We need the front wall of a power module: 50,000 a year, indoors. Datum: x right from the case's middle, y back from the wall's face, z up, case underside z 1.

- Base: wall inner faces x −35.05 and 35.95; upright floor flange behind the wall, x 6.6–26.5, to z 8.5; one 2 mm rivet at the right, y 4.5, z 33.
- Fan behind: 40 square about (−14, 20.5), M3 holes 32 apart, bore 38, blades from y 4.8. Air must enter; a 12 mm test finger must not.
- Handle: pivots 5.35 in front, at the fan axis's height, on 2 mm rivet ends. Supports start 17.8 either side of that axis; each takes 50 N at 16.5.
- Inlet: lowered from above, body 20 x 27.5 about (17.4, 24.5). Its retaining lips lie behind y 0.85, and on the left behind y 11.05.
- Latch spring: passes at x 30–36, z 11.7–27.3.
- Lamp: 4.2 hole at (30.2, 4.7).
- Cover: underside z 39.2, open above the fan.

One pressing in 0.8 mm galvanised DX51D serves as wall, coarse fan guard and handle mount, so no separate bracket is bought. It is blanked with its windows, formed in one stroke and then cam-pierced.

The guard has a raised hub on four 2 mm spokes. Its widest gap is 10 mm, which stops the 12 mm finger's full width but not its tapered tip. Even through the 8.3 mm between hub and rim, the tip reaches about y 7, some 2 mm into the blades. Finer windows wouldn't leave enough metal for the lugs. So the module's designer is asked to add a separate flat guard of 0.5 mm steel between wall and fan, 38 square, held by the fan's four screws. Its holes are 4 mm square and 5 apart, which leaves 16/25 or 64% open to the air. The finger is 4 mm thick some 1.7 from its end, so the tip stops by y 0.8 + 1.7 = 2.5. The fan moves back 0.5, into 1.2 of free room, and its blades then start at y 5.3, 2.8 beyond the tip. Its M3 x 6 screws, on 0.5 washers, still reach 6 − 0.5 − 0.8 − 0.5 = 4.2 into it. Within the 38 square nothing on the wall stands behind y 0.8, so the wall itself stays as it is. The fan must not run without the flat guard. The model below doesn't have it; it has only the wall's own pressed one. The metal from the side windows turns forward as the handle's lugs, 6 wide with rounded ends.

Each lug takes 50 N. The handle's arm runs about 2.9 inside the lug's foot, so the bend there sees up to 145 Nmm over 0.64 mm³, or 227 MPa. That is close to this sheet's usual yield and must be tested.

Three tabs run back to y 11 for spot welds to the side walls; the right side is split to let the latch through. A fourth tab stands in the 1.4 mm between fan and inlet. It stiffens the narrow post, and its rear edge holds the inlet's left lip. The inlet's opening is open at the top, so the inlet drops in.

The part in CadQuery (millimetres):

```python
"""Front panel. Before it is pierced, it has no holes in its lugs and tabs."""

import cadquery as cq

WIDTH = 73.5
BOTTOM = 1
TOP = 40
T, R = 0.8, 0.8  # sheet and inside bend radius
BEND, RELIEF, PLAY, GAP = T + R, 0.9, 0.05, 0.2  # play between faces that are drawn together, gap between those that slide
RIGHT = WIDTH / 2
LEFT = -RIGHT + T + 2 * PLAY  # the left wall stands inside the cover's skirt
ROOF = TOP - T
POST_X, TAB_END, PANEL_RIVET = 7.3, 11, (4.5, 33)  # the post stands between fan and inlet
TABS = [(RIGHT - T, 1, 3.2, 11.2), (RIGHT - T, 1, 27.8, 37.4), (LEFT + T, -1, 3.2, 37.4), (POST_X, 1, 11.7, 37.4)]  # face, way, from z, to z
RIVET_SINK = (3.4, 2.1, 120)
FAN_X = -14
FAN_Z = 20.5
FAN = 40
FAN_PITCH = 32
GUARD_R, GUARD_FLAT, HUB_R, SPOKE, DOME_R, DOME = 19.2, 17.7, 9.4, 2, 12, 2
FAN_HOLES = [(FAN_X + i * FAN_PITCH / 2, FAN_Z + j * FAN_PITCH / 2) for j in (1, -1) for i in (-1, 1)]
PIVOT_Y = -5.35
LUG_OUT = 18.6
LUG_R = 3
INLET_X, INLET_Z, INLET_BODY, INLET_FACE = 17.4, 24.5, (20, 27.5), (24, 30, 3)
LAMP, LAMP_HOLE = (30.2, 4.7), 4.2


def side(x):
    """A workplane in y and z that faces right."""
    return cq.Workplane("YZ", origin=(x, 0, 0))


def elbow(x, y, z0, z1, corner, t=T, r=R):
    """A right-angle bend about the upright line at x and y, with its outside toward corner."""
    i, j = corner
    outer, inner = (r + t) * 0.5**0.5, r * 0.5**0.5
    return (
        cq.Workplane("XY", origin=(x, y, z0))
        .moveTo(i * (r + t), 0)
        .threePointArc((i * outer, j * outer), (0, j * (r + t)))
        .lineTo(0, j * r)
        .threePointArc((i * inner, j * inner), (i * r, 0))
        .close()
        .extrude(z1 - z0)
    )


def dome(y):
    """The cone that raises the guard's hub from the face at y."""
    return cq.Solid.makeCone(DOME_R + DOME, DOME_R, DOME, cq.Vector(FAN_X, y, FAN_Z), cq.Vector(0, -1, 0))


def guard_windows(depth):
    """The four windows of the fan guard, about the fan's axis; the side ones give the metal for the lugs."""
    plane = cq.Workplane("XZ")
    hub = plane.circle(HUB_R).extrude(depth)
    windows = (
        plane.circle(GUARD_R).extrude(depth)
        .intersect(plane.rect(2 * (LUG_OUT - 0.2), 2 * GUARD_FLAT).extrude(depth))
        .cut(hub)
    )
    for angle in (45, -45):
        windows = windows.cut(plane.rect(2 * FAN, SPOKE).extrude(depth).rotate((0, 0, 0), (0, 1, 0), angle))
    return (
        windows.edges("|Y")
        .filter(lambda e: abs(abs(e.Center().x) - abs(e.Center().z)) < SPOKE)
        .fillet(1.3)
        .union(plane.rect(2 * (LUG_OUT + R), 2 * (LUG_R + RELIEF)).extrude(depth))
        .cut(hub)
    )


pierced = True

left = LEFT + T + BEND
right = RIGHT - T - BEND
top = ROOF - PLAY
inlet_left, inlet_right = POST_X - BEND, INLET_X + INLET_BODY[0] / 2 + GAP
inlet_bottom = INLET_Z - INLET_BODY[1] / 2
notch = INLET_X + INLET_FACE[0] / 2 + 0.4
panel = (
    cq.Workplane("XZ")
    .polyline([
        (left, BOTTOM),
        (right, BOTTOM),
        (right, TABS[0][3]),
        (notch, TABS[0][3]),
        (notch, TABS[1][2]),
        (right, TABS[1][2]),
        (right, top),
        (inlet_right, top),
        (inlet_right, inlet_bottom),
        (inlet_left, inlet_bottom),
        (inlet_left, top),
        (2 * FAN_X - left, top),
        (2 * FAN_X - left, TOP),
        (left, TOP),
    ])
    .close()
    .pushPoints([LAMP])
    .circle(LAMP_HOLE / 2)
    .pushPoints(FAN_HOLES)
    .circle(1.7)
    .extrude(-T)
)

# guard: a raised hub on four cranked spokes; a separate flat guard, not modelled here, must be added behind it to keep fingertips out
panel = panel.union(cq.Workplane(obj=dome(0))).cut(cq.Workplane(obj=dome(T)))
panel = panel.cut(guard_windows(T + DOME).translate((FAN_X, T, FAN_Z)))

# handle lugs
for way in (1, -1):
    x = FAN_X + way * (LUG_OUT + R)
    panel = panel.union(elbow(x, -R, FAN_Z - LUG_R, FAN_Z + LUG_R, (-way, 1)))
    panel = panel.union(
        side(FAN_X + way * LUG_OUT)
        .moveTo(-R, FAN_Z - LUG_R)
        .lineTo(PIVOT_Y, FAN_Z - LUG_R)
        .threePointArc((PIVOT_Y - LUG_R, FAN_Z), (PIVOT_Y, FAN_Z + LUG_R))
        .lineTo(-R, FAN_Z + LUG_R)
        .close()
        .extrude(-way * T)
    )

# tabs: three are spot-welded to the side walls, the fourth stiffens the post
for x, way, z0, z1 in TABS:
    panel = panel.union(elbow(x - way * BEND, BEND, z0, z1, (way, -1)))
    panel = panel.union(
        side(x).moveTo(BEND, z0).rect(TAB_END - BEND, z1 - z0, centered=False).extrude(-way * T)
    )

if pierced:
    panel = panel.cut(side(0).moveTo(PIVOT_Y, FAN_Z).circle(RIVET_SINK[1] / 2).extrude(WIDTH, both=True))
    panel = panel.cut(side(RIGHT).moveTo(*PANEL_RIVET).circle(RIVET_SINK[1] / 2).extrude(-2 * T))

result = panel
```
